Design the foot that joins the two side panels of a boring machine's stand at floor level. One goes across the front and one across the rear.
- Uprights: two flat faces, each 55 mm wide, with their outer edges 380 mm apart. Each has a 9 mm hole for M8, 168 mm from the centre line and 29 mm above the floor. Bolts go in from outside.
- Stability: a 30 kg board may lie centred 183 mm in front of the uprights. Support the machine on the floor at least 45 mm beyond them.
- Worst load: if the machine starts to tip, its 163 kg and the board rest on the foot's outer edge, about 1,900 N.
- Height: 70 mm at most, as air hoses cross above.
- Dusty workshop floor.
- 600 a year.

An angle does both jobs: its upright leg ties the panels and its flat leg stands on the floor. It is laser-cut from S235 and folded once, which needs no special tooling at 600 a year, then powder coated.

The flat leg reaches 51 mm outward. That moves the tipping line forward, so the board's moment about it falls from 300 N × 183 mm = 55 N·m to 300 N × 132 mm = 40 N·m.

The thickness is 6 mm. With 1,900 N on the outer edge, only the uprights hold the foot: 2 × 55 mm less the two 9 mm holes, or 92 mm. Across the bolts, a leg of 3.42 mm would see 1,900 × 49 / (92 × 3.42² / 6), or about 519 MPa on average. S235 yields at 235, so that foot would bend when the machine starts to tip. At 6 mm the average is 1,900 × 48 / (92 × 6² / 6), or about 165 MPa; the peak near the bolts needs testing.

The upright leg is 46 mm high, which leaves 17 mm above the bolts' centres. The bolt heads sit well above the flat leg, so a socket fits over them. The flat leg's outer corners are rounded to 3 mm.

The model, in FreeCAD:

```python
"""Brace."""

import math

import FreeCAD as App
import Part
from FreeCAD import Vector

REAR = Vector(1, 0, 0)
BOTH = (-1, 1)
CLEAR = {4: 4.5, 5: 5.5, 6: 6.6, 8: 9, 10: 11, 14: 14.5}
STAND_W = 380
FLANGE_BOLT_Y = 168
BRACE_H, BRACE_FOOT, BRACE_T, BRACE_R, BRACE_BOLT_Z = 46, 51, 6, 3, 29


def drill(shape, places, way, d, depth):
    return shape.cut([Part.makeCylinder(d / 2, depth, at, way) for at in places])


t = BRACE_T
y = -STAND_W / 2


def point(x, z):
    return Vector(x, y, z)


def bend(r):
    """The middle of a bend of radius r about (2t, 2t)."""
    m = 2 * t - r * math.sqrt(0.5)
    return point(m, m)


profile = Part.Wire([
    Part.LineSegment(point(0, BRACE_H), point(0, 2 * t)).toShape(),
    Part.Arc(point(0, 2 * t), bend(2 * t), point(2 * t, 0)).toShape(),
    Part.LineSegment(point(2 * t, 0), point(BRACE_FOOT, 0)).toShape(),
    Part.LineSegment(point(BRACE_FOOT, 0), point(BRACE_FOOT, t)).toShape(),
    Part.LineSegment(point(BRACE_FOOT, t), point(2 * t, t)).toShape(),
    Part.Arc(point(2 * t, t), bend(t), point(t, 2 * t)).toShape(),
    Part.LineSegment(point(t, 2 * t), point(t, BRACE_H)).toShape(),
    Part.LineSegment(point(t, BRACE_H), point(0, BRACE_H)).toShape(),
])
brace = Part.Face(profile).extrude(Vector(0, STAND_W, 0))

# upright edges at the two free corners of the foot
corners = [e for e in brace.Edges
           if abs(e.CenterOfMass.x - BRACE_FOOT) < 0.001
           and abs(abs(e.CenterOfMass.y) - STAND_W / 2) < 0.001]
brace = brace.makeFillet(BRACE_R, corners)
brace = drill(brace, [Vector(0, s * FLANGE_BOLT_Y, BRACE_BOLT_Z) for s in BOTH], REAR, CLEAR[8], t)

result = brace
Part.show(result)
```
